Design the rotating cap of a small outrunner motor, 4,000 a year. Heights are from the motor's mounting face.

- Steel ring, glued on below: bore 16.8 mm, outside 18.2 mm, top face at 8.4 mm.
- Twelve magnets inside the ring: 25.5° of arc each, radius 7.2 to 8.4 mm, top at 7.8 mm. They must be evenly spaced.
- Coils: up to 8.6 mm high, out to radius 6.2 mm. They need air.
- Shaft, pressed in from below: 2.02 mm seat, with a 2.8 mm collar whose top is at 9 mm.
- Propeller: 9.6 mm hub seated at 11.5 mm, held by two M2 screws 5 mm apart that reach 2 mm below the seat. Its underside has one moulding stub, 0.9 mm across, 3 mm from the axis and at right angles to the screws. The hub may go on either way round.

Peak torque is 42 mN·m and lift 5.5 N. Unloaded speed is 46,200 rpm, so balance is critical.

Everything is concentric with the shaft, so I turn the cap from 7075-T6 bar and mill the openings. The crown is 2.5 mm thick, from the collar at 9 mm to the hub seat, and clears the coils by 0.4 mm. Its 2.0 mm bore grips the 2.02 mm shaft. Two through-tapped M2 holes drive the propeller: 42 mN·m over two screws at 2.5 mm radius is 8.4 N each.

A 16.76 mm spigot centres the steel ring and leaves room for glue. Its lower edge is cut into twelve fingers, 1 mm long. The gaps are 25.9° wide, so each magnet can stray only about 0.03 mm to either side.

Five wide windows with five narrow slots between them let air to the coils. Two 2 mm holes, 3 mm from the axis, take the hub's stub either way round. One hole would do for a single position, but a pair also keeps the cap in balance.

The model, in FreeCAD:

```python
"""Bell top."""

import math
import FreeCAD as App
import Part
from FreeCAD import Vector

M2 = 2
BEARING_BORE = 2
STATOR_H = 4
STATOR_Z = 3.8
POLES = 12
GLUE = 0.04
BELL_D, RING_BORE, RING_Z, RING_H = 18.2, 16.8, 3.2, 5.2
BELL_FLOOR, BELL_RIM, BELL_H, BELL_BORE, BELL_FLAT_D = 9, 9.7, 11.5, 15.8, 9.6
MAGNET_ARC, POCKET_PLAY, FINGER_H = 25.5, 0.4, 1    # degrees, degrees; fingers on the bell's spigot space the magnets
SPOKES = 5
BELL_WINDOW = [(4.9, 1.6, 1.6), (4.9, -1.6, 1.6), (7.2, -3.2, 0.8), (7.9, 0, 6), (7.2, 3.2, 0.8)]
BELL_SLOT = (5.7, 7, 1.6)                           # from, to, width
PROP_SCREWS = 5
GATE_AT = 3
GATE_RELIEF_D = 2


def outline(corners):
    """A face through corners (x, y, radius), each rounded by its radius."""
    turns = []
    for before, (x, y, r), after in zip(corners[-1:] + corners[:-1], corners, corners[1:] + corners[:1]):
        p = Vector(x, y, 0)
        a = (Vector(before[0], before[1], 0) - p).normalize()
        b = (Vector(after[0], after[1], 0) - p).normalize()
        half = a.getAngle(b) / 2
        turns.append((p + a * (r / math.tan(half)), p + (a + b).normalize() * (r / math.sin(half) - r), p + b * (r / math.tan(half))) if r else (p, p, p))
    edges = []
    for (start, middle, end), following in zip(turns, turns[1:] + turns[:1]):
        if (end - start).Length > 1e-6:
            edges.append(Part.Arc(start, middle, end).toShape())
        edges.append(Part.LineSegment(end, following[0]).toShape())
    return Part.Face(Part.Wire(edges))


def turned(corners, angle):
    c, s = math.cos(math.radians(angle)), math.sin(math.radians(angle))
    return [(x * c - y * s, x * s + y * c, r) for x, y, r in corners]


def pairs(*points):
    return [(side * x, y) for x, y in points for side in (1, -1)]


def half_section(points):
    """The section (radius, z) of a turned piece."""
    return Part.Face(Part.makePolygon([Vector(r, 0, z) for r, z in points + points[:1]]))


GATE_RELIEFS = [(0, side * GATE_AT) for side in (1, -1)]


def bell_section():
    r, spigot, seam, end = BELL_D / 2, (RING_BORE - GLUE) / 2, RING_Z + RING_H, STATOR_Z + STATOR_H - FINGER_H
    return [(0, BELL_FLOOR), (BELL_BORE / 2, BELL_FLOOR), (BELL_BORE / 2, end), (spigot - 0.15, end), (spigot, end + 0.15), (spigot, seam),
            (r - 0.1, seam), (r, seam + 0.1), (r, BELL_RIM - 0.3), (r - 0.3, BELL_RIM), (BELL_FLAT_D / 2, BELL_H), (0, BELL_H)]


def magnet_pocket():
    """The gap between two fingers, on +x, from outside the spigot to inside it and back."""
    half, outside, inside = (MAGNET_ARC + POCKET_PLAY) / 2, BELL_D / 2 + 0.4, BELL_BORE / 2 - 1.2
    return [turned([(r, 0, 0)], a)[0] for r, a in ((outside, half), (inside, half), (inside, -half), (outside, -half))]


def bell_slot():
    """A radial slot with round ends, on +x."""
    start, end, r = BELL_SLOT[0], BELL_SLOT[1], BELL_SLOT[2] / 2
    return Part.Face(Part.Wire([
        Part.LineSegment(Vector(start, -r, 0), Vector(end, -r, 0)).toShape(),
        Part.Arc(Vector(end, -r, 0), Vector(end + r, 0, 0), Vector(end, r, 0)).toShape(),
        Part.LineSegment(Vector(end, r, 0), Vector(start, r, 0)).toShape(),
        Part.Arc(Vector(start, r, 0), Vector(start - r, 0, 0), Vector(start, -r, 0)).toShape(),
    ]))


def hole(diameter, x=0, y=0):
    return Part.makeCylinder(diameter / 2, BELL_H + 2, Vector(x, y, -1))


bell = half_section(bell_section()).revolve(Vector(0, 0, 0), Vector(0, 0, 1), 360)

for k in range(POLES):
    pocket = outline(turned(magnet_pocket(), 360 * k / POLES))
    bell = bell.cut(pocket.extrude(Vector(0, 0, STATOR_Z + STATOR_H)))

for k in range(SPOKES):
    window = outline(turned(BELL_WINDOW, 360 * k / SPOKES))
    bell = bell.cut(window.extrude(Vector(0, 0, BELL_H)))

for k in range(SPOKES):
    slot = bell_slot().extrude(Vector(0, 0, BELL_H))
    slot.rotate(Vector(0, 0, 0), Vector(0, 0, 1), 180 / SPOKES + 360 * k / SPOKES)
    bell = bell.cut(slot)

bell = bell.cut(hole(BEARING_BORE))
for x, y in pairs((PROP_SCREWS / 2, 0)):
    bell = bell.cut(hole(M2, x, y))
for x, y in GATE_RELIEFS:
    bell = bell.cut(hole(GATE_RELIEF_D, x, y))

result = bell.removeSplitter()
Part.show(result)
```
